- An M10 bolt pulls a live copper jaw against a steel piston rod. This part keeps bolt and washer from touching the copper.
- Datum: floor of the jaw's counterbore, which is 24 mm in diameter and opens 23 mm above.
- Below the floor a 14 mm hole runs on for 25 mm round the bolt.
- Washer: 20 mm outside, 10.5 inside, 2 thick. Bolt head: 16 mm across, 10 high, turned with a hexagon key.
- Bolt tension: 11 kN.
- The counterbore faces the weld, so molten spatter flies into it. Voltage is 3 to 6 V. 150 a year.

Spatter is the real threat: one bead between washer and jaw would short the insulation. A flat washer of laminate would leave that gap open, so I give the part a cup that surrounds washer and head.

The cup is 23.9 mm outside and 20.5 inside, enough for the 20 mm washer. Its floor is 3 mm thick. Washer and head then end 15 mm up, and the rim at 20 stands 5 mm above them while staying 3 mm inside the jaw.

A sleeve, 13.9 mm outside and 10.5 inside, runs 20 mm down the hole and keeps the bolt's shank off the copper.

The washer presses on 228 mm², so 11 kN gives 48 MPa under it, and up to 69 if only the 160 mm² outside the 14 mm hole, with copper behind it, carries the load. Phenolic laminate takes that, and it chars where a thermoplastic would melt. All of it is round, so it is turned in one piece.

The model, in CadQuery:

```python
"""Bolt insulator."""

import cadquery as cq

LEAD = 0.5
BOLT_WASHER = (20, 10.5, 2)
CUP_L, CUP_FLOOR, CUP_SLEEVE, CUP_ROOM = 20, 3, 20, 20.5  # the insulator under the bolt's head
JAW_BOLT = (14, 24)  # the jaw's hole: diameter, counterbore diameter


cup, sleeve, bore = JAW_BOLT[1] - 0.1, JAW_BOLT[0] - 0.1, BOLT_WASHER[1]
shank = cq.Workplane("XY").circle(sleeve / 2).extrude(-CUP_SLEEVE).faces("<Z").edges().chamfer(LEAD)
insulator = (
    cq.Workplane("XY")
    .circle(cup / 2)
    .extrude(CUP_L)
    .faces("<Z")
    .edges()
    .chamfer(LEAD)
    .union(shank)
    .faces(">Z")
    .workplane(origin=(0, 0, CUP_L))
    .cboreHole(bore, CUP_ROOM, CUP_L - CUP_FLOOR)
)

result = insulator
```
